Two horizontal plates, one carrying a pump and one its motor, must be held 90 mm apart at their free front corners. Two posts do it on each drone, which makes 200 a year.

- Each plate is 2.28 mm thick and has a 4.5 mm hole for an M4 x 8 screw, driven from outside.
- The post's axis stands 64 mm from the motor's axis, 94 mm from the other post's axis, 6 mm from the plates' side edges and at least 6.5 mm from their front edges.
- The motor's torque, 3 N m at its peak, tries to twist one plate against the other. Take it on the two posts alone.
- Pump and motor shafts share a coupling that allows 1 mm of offset.
- Spray, outdoors.

Twist decides the diameter. Two posts alone take 3 N m as a pair of opposite forces 94 mm apart, which is 32 N sideways on each. Held at both ends, a post bends with 32 N x 45 mm = 1.44 N m. Round 6061-T6 bar of 7.94 mm sees about 31 MPa at the tapped ends, and it stays inside the plates' edges.

The bar keeps its stock diameter. The lathe only faces it to 90 mm and taps both ends, so the ends are square and the two posts equal in length, which keeps the shafts in line.

The M4 threads are 9 mm deep. An M4 x 8 screw reaches 5.7 mm past the plate, so it clamps before it bottoms. The outside stays bare, since 6061 stands up to spray.

CAD program (OpenSCAD, mm):

```openscad
// Hanger post.

$fn = 96;

eps = 0.01;

POST = 7.938;
POST_LENGTH = 90;

TAP = 4;
TAP_DEPTH = 9;
PITCH = 0.7;

// A blind thread has the tap drill's run-out under it.
module blind_tap(d, depth, pitch) {
    translate([0, 0, -eps]) {
        cylinder(d = d, h = depth + eps);
        cylinder(d = d - pitch, h = depth + 2 * pitch + eps);
    }
}

difference() {
    cylinder(d = POST, h = POST_LENGTH);

    blind_tap(TAP, TAP_DEPTH, PITCH);
    translate([0, 0, POST_LENGTH])
        mirror([0, 0, 1])
            blind_tap(TAP, TAP_DEPTH, PITCH);
}
```
